Design the bladed half of a centrifugal fan for a small vacuum cleaner. It sits on a 3.175 mm motor shaft with a flat 1.2 mm from the axis. The datum is the inner end of that flat; the shaft goes on 12.8 mm ahead of it, and a push-on washer needs the last 1.5 mm. Seen from its free end, the shaft turns anticlockwise. Motor screw heads stand 2.3 mm behind the datum, and posts around the fan leave a radius of 36 mm. A separate conical disc of the same plastic will close the blades in front: its inner face starts at radius 15, 10.3 mm ahead of the datum, and slopes back toward the rim at 15.8 degrees. At 36,000 rpm the fan should give at least 8 kPa with the inlet shut, and never take more than 80 W. The air is filtered and may be warm. 100,000 a year, each balanced on its motor.

Suction follows tip speed. At 64 mm across, the tip runs at 121 m/s, and about half of ρu² gives 8.8 kPa. A larger wheel would soon pass the power limit. Seven blades, curved back to leave at about 20 degrees, keep the shaft power to an estimated 76 W.

A free ring at that speed carries 1,360 × 121² = 20 MPa, so the material is nylon with 30% glass, injection moulded. The blades stand open along the axis, so the mould needs no slides. They are 7.5 mm high at the inlet and 3 mm near the rim, which follows the disc's slope.

Ridges about 0.5 mm wide and 0.3 mm high on their edges melt when the disc is welded on ultrasonically. The blade tips reach past the disc's rim and centre it.

The bore has a matching flat and is 0.03 mm tight. The hub is 10.8 mm long and stops at the end of the shaft's flat. A raised ring on the back gives material to mill away for balance.

The model, in FreeCAD:

```python
"""Impeller. The datum, the inner end of the shaft's flat, is at z = 14.8 (FAN_TOP); ahead is toward -z."""

import math

import FreeCAD as App
import Part
from FreeCAD import Vector

DRAFT = 0.6
SHAFT_D = 3.175
FAN_R = 32
FAN_Z = 12
FAN_TOP = 14.8
HUB_Z = 4
BLADES, BLADE_R, BLADE_WRAP, INLET_W, EXIT_W = 7, 24, 80, 7.5, 3  # the blades leave at 20 degrees, so the fan takes 76 W at most
NECK_R = 15


def turn(corners):
    """Revolves (r, z) about z."""
    points = [Vector(r, 0, z) for r, z in corners]
    face = Part.Face(Part.makePolygon(points + points[:1]))
    return face.revolve(Vector(0, 0, 0), Vector(0, 0, 1), 360)


RIDGE = 0.3  # drawn as laid together: welding melts the ridges, and the disc comes down on the blades
FAN_CONE = [(NECK_R + 0.1, FAN_Z - INLET_W - RIDGE), (FAN_R - 1, FAN_Z - EXIT_W - RIDGE)]


def blades(thickness, depth):
    tip_r, wrap = FAN_R - 0.8, math.radians(BLADE_WRAP)
    start = Vector(NECK_R, 0, 0)
    end = Vector(tip_r * math.cos(wrap), tip_r * math.sin(wrap), 0)
    half = (end - start) * 0.5
    inward = Vector(-half.y, half.x, 0).normalize()
    centre = start + half + inward * math.sqrt(BLADE_R**2 - half.Length**2)

    # directions from the arc's centre to its start, end and middle
    u = (start - centre).normalize()
    v = (end - centre).normalize()
    m = (u + v).normalize()

    def outline(w, z):
        """The blade's section at z, w to each side of the arc, with round ends."""
        outer, inner = BLADE_R + w, BLADE_R - w
        arcs = [
            Part.Arc(centre + u * outer, centre + m * outer, centre + v * outer),
            Part.Arc(end + v * w, end + Vector(-v.y, v.x, 0) * w, end - v * w),
            Part.Arc(centre + v * inner, centre + m * inner, centre + u * inner),
            Part.Arc(start - u * w, start + Vector(u.y, -u.x, 0) * w, start + u * w),
        ]
        return Part.Wire([arc.toShape() for arc in arcs]).translated(Vector(0, 0, z))

    narrowing = depth * math.tan(math.radians(DRAFT))
    blade = Part.makeLoft(
        [outline(thickness / 2, FAN_Z), outline(thickness / 2 - narrowing, FAN_Z - depth)],
        True,  # solid
        True,  # ruled
    )
    return Part.makeCompound(
        [blade.rotated(Vector(0, 0, 0), Vector(0, 0, 1), i * 360 / BLADES) for i in range(BLADES)]
    )


(r0, z0), (r1, z1) = FAN_CONE
ridges = blades(0.6, INLET_W + 1).common(turn([*FAN_CONE, (r1, FAN_Z), (r0, FAN_Z)]))

disc = turn([(0, HUB_Z), (3.4, HUB_Z), (3.6, FAN_Z), (FAN_R, FAN_Z), (FAN_R, FAN_Z + 1.6), (3.6, FAN_Z + 1.6), (3.4, FAN_TOP), (0, FAN_TOP)])
root = App.BoundBox(-4, -4, FAN_Z - 1, 4, 4, FAN_Z + 1)
disc = disc.makeFillet(2, [edge for edge in disc.Edges if root.isInside(edge.BoundBox)])

bore = Part.makeCylinder((SHAFT_D - 0.03) / 2, 12, Vector(0, 0, HUB_Z)).cut(
    Part.makeBox(1, 4, 12, Vector(1.7 - 0.5, -2, HUB_Z))
)

result = (
    blades(1.4, INLET_W)
    .cut(turn([(r0, 0), (FAN_R + 1, 0), (FAN_R + 1, z1 - 0.8), (r1, z1 - 0.8), (r1, z1 + RIDGE), (r0, z0 + RIDGE)]))  # the blades' tips centre the disc
    .fuse(ridges)
    .fuse(disc)
    .fuse(turn([(FAN_R - 5, FAN_Z + 1), (FAN_R - 2, FAN_Z + 1), (FAN_R - 2.4, FAN_TOP), (FAN_R - 4.6, FAN_TOP)]))  # the land that the balancing machine mills
    .cut(bore)
    .removeSplitter()
)
Part.show(result)
```
